- Closes the undriven end of a 74 mm wide ball-screw slide and supports the screw there.
- Datum: the block's inner face, the slide's centre plane and the rail's underside.
- Rail: a tongue 39 h8 wide and 4.5 mm thick runs 8.8 mm under the block. Two M3 screws come up through it, 4.5 mm from the inner face, at ±15.
- Screw: axis at height 26. Its bearing, 13 mm outside and 5 mm wide, starts 1 mm inside the block and must slide as the screw warms. The shaft ends 7.8 mm in.
- Two 7 mm cord bumpers at ±14, height 18.2, stop the carriage; together they pass on up to about 550 N.
- Side covers: heights 2 to 37. Sensor nuts, 6 mm wide, enter their slots at height 20 from this end.
- On top, a clamp 44 mm wide and 11 mm long holds a seal strip with two M3 screws at ±16.5, 5.5 mm in.
- Needed: 10 a year.

Everything here is placed from the rail, so the block locates on the tongue. A slot 39.1 mm wide leaves 0.05 mm a side, and the slot's roof rests on the tongue's top. The bearing bore is held to H7 and within a 0.03 mm zone from those faces.

Milling from solid 6061-T6 suits ten a year, and the block is anodised. It is 12 mm long. The bore goes 8.5 mm deep, which clears the shaft's end by 0.7 mm and leaves a closed wall outside. No shoulder or clip holds the outer ring, so it can slide.

The bumpers sit in blind holes 7.2 mm wide and 5.5 mm deep, whose floors take the push. About 6 mm of metal remains between them and the bore. Pockets 10 mm long and 3 mm deep in both flanks let the sensor nuts into the cover slots. The outer face has a 1 mm recess, flush with the strip clamp's end.

The part in build123d (millimetres):

```python
"""Wide far block."""

from collections import namedtuple
from build123d import *

PITCH = {2.5: 0.45, 3: 0.5, 4: 0.7, 5: 0.8, 6: 1, 8: 1.25}
TAP_DRILL = {2.5: 2.05, 3: 2.5, 4: 3.3, 5: 4.2, 6: 5, 8: 6.8}
LEAD_IN, EDGE = 0.3, 0.5
DRILL_POINT = 0.18  # length of a 140 degree point, over the drill's diameter
Size = namedtuple("Size", "name width table shift strip axle")  # shift: the table lies so far off the carriage's foot, toward the far end; axle: a length of ISO 2338
WIDE = Size("Wide", 74, 76, 0, 38, 45)
SKIRT = 2
ROOF = 37
AXIS = 26
RAIL_FLOOR = 4.5
TONGUE_W = 39
TONGUE_FAR = 8.8
TONGUE_PLAY, TONGUE_END = 0.05, 0.4  # at each side, where it centres the screw's bearings on the rail, and at its end
COVER_CORNER = 0.8
SLOT_Z = 20
MILL_R = 2
FAR_L, PANEL_W, PANEL_DEEP, PANEL_Z = 12, 44, 1, 4
GATE_L, GATE_H, GATE_DEEP = 10, 10, 3  # pockets through which sensor nuts enter the T-slots
FAR_SCREW = (-4.5, 15)
FAR_BEARING = (6, 13, 5)
FAR_BORE_L = 8.5
BUMPER_SEAT = 5.5
BUMPER_HOLE = 7.2
BUMPER_Y = 14
BUMPER_Z = 18.2
CLAMP_L = FAR_L - PANEL_DEEP
CLAMP_SCREW_Y = 16.5


def both(x, y):
    return [(x, -y), (x, y)]


def on(side, level, spots):
    """Places on the face that looks to that side; a spot gives the other two coordinates, in the order x, y, z."""
    k = "XYZ".index(side[1])
    normal = [(1 if side[0] == "+" else -1) * (i == k) for i in range(3)]
    return [Plane(origin=(*spot[:k], level, *spot[k:]), z_dir=normal).location for spot in spots]


def block(x, y, z, mode=Mode.ADD, r=0, along=Axis.Z):
    """A box between three pairs of limits, its edges along one axis rounded."""
    with BuildPart(mode=Mode.PRIVATE) as box:
        with Locations((sum(x) / 2, sum(y) / 2, sum(z) / 2)):
            Box(abs(x[1] - x[0]), abs(y[1] - y[0]), abs(z[1] - z[0]))
        if r:
            fillet(box.edges().filter_by(along), r)
    add(box.part, mode=mode)


def span(width, middle=0):
    return (middle - width / 2, middle + width / 2)


def spun(outline):
    """The solid that an outline of (radius, z) sweeps about z."""
    with BuildPart(mode=Mode.PRIVATE) as solid:
        with BuildSketch(Plane.XZ):
            Polygon(*outline, align=None)
        revolve(axis=Axis.Z)
    return solid.part


HoleRow = namedtuple("HoleRow", "kind places d depth through sink sink_depth")
HOLE_TABLE = []  # the holes of the pieces built so far, as a drawing lists them


def holes(kind, places, d, depth, through=False, sink=0, sink_depth=0):
    """Holes into a face. kind: drill, tap, ream, bore (flat floor), counterbore or countersink."""
    r = d / 2
    mouth = {"drill": [(r, 0)], "counterbore": [(sink / 2, 0), (sink / 2, -sink_depth), (r, -sink_depth)], "countersink": [(sink / 2, 0), (r, r - sink / 2)]}
    outline = [(0, 0), *mouth.get(kind, [(r + LEAD_IN, 0), (r, -LEAD_IN)]), (r, -depth)]
    if kind == "tap" and not through:
        run_on = depth + 1.6 * PITCH[d]
        outline += [(TAP_DRILL[d] / 2, -depth), (TAP_DRILL[d] / 2, -run_on), (0, -run_on - DRILL_POINT * TAP_DRILL[d])]
    elif kind == "ream" and not through:
        outline += [(r - 0.1, -depth), (r - 0.1, -depth - 0.6), (0, -depth - 0.6 - DRILL_POINT * (d - 0.2))]
    else:
        outline.append((0, -depth))
    cutter = spun(outline)
    with Locations(*places):
        add(cutter, mode=Mode.SUBTRACT)
    HOLE_TABLE.append(HoleRow(kind, places, d, depth, through, sink, sink_depth))


def cut_gates(size, x):
    for side in (-1, 1):
        y = side * size.width / 2
        block(x, (y - side * GATE_DEEP, y + side * 5), span(GATE_H, SLOT_Z), Mode.SUBTRACT, MILL_R, Axis.X)


def bumper_seats(side):
    holes("bore", on(side, 0, [(y, BUMPER_Z) for y in (-BUMPER_Y, BUMPER_Y)]), BUMPER_HOLE, BUMPER_SEAT)


size = WIDE

with BuildPart() as part:
    block((-FAR_L, 0), span(size.width), (SKIRT, ROOF))
    chamfer(part.edges().filter_by(Axis.X).group_by(Axis.Z)[-1], COVER_CORNER)
    chamfer(part.faces().sort_by(Axis.X)[0].edges(), EDGE)
    block((-FAR_L, PANEL_DEEP - FAR_L), span(PANEL_W), (PANEL_Z, ROOF + 5), Mode.SUBTRACT, MILL_R, Axis.X)
    cut_gates(size, (-GATE_L, 0))
    block((-TONGUE_FAR - TONGUE_END, 5), span(TONGUE_W + 2 * TONGUE_PLAY), (SKIRT, RAIL_FLOOR), Mode.SUBTRACT, MILL_R)
    holes("bore", on("+X", 0, [(0, AXIS)]), FAR_BEARING[1], FAR_BORE_L)
    bumper_seats("+X")
    holes("tap", on("-Z", RAIL_FLOOR, both(*FAR_SCREW)), 3, 7)
    holes("tap", on("+Z", ROOF, both(-CLAMP_L / 2, CLAMP_SCREW_Y)), 3, 7)

result = part.part
```
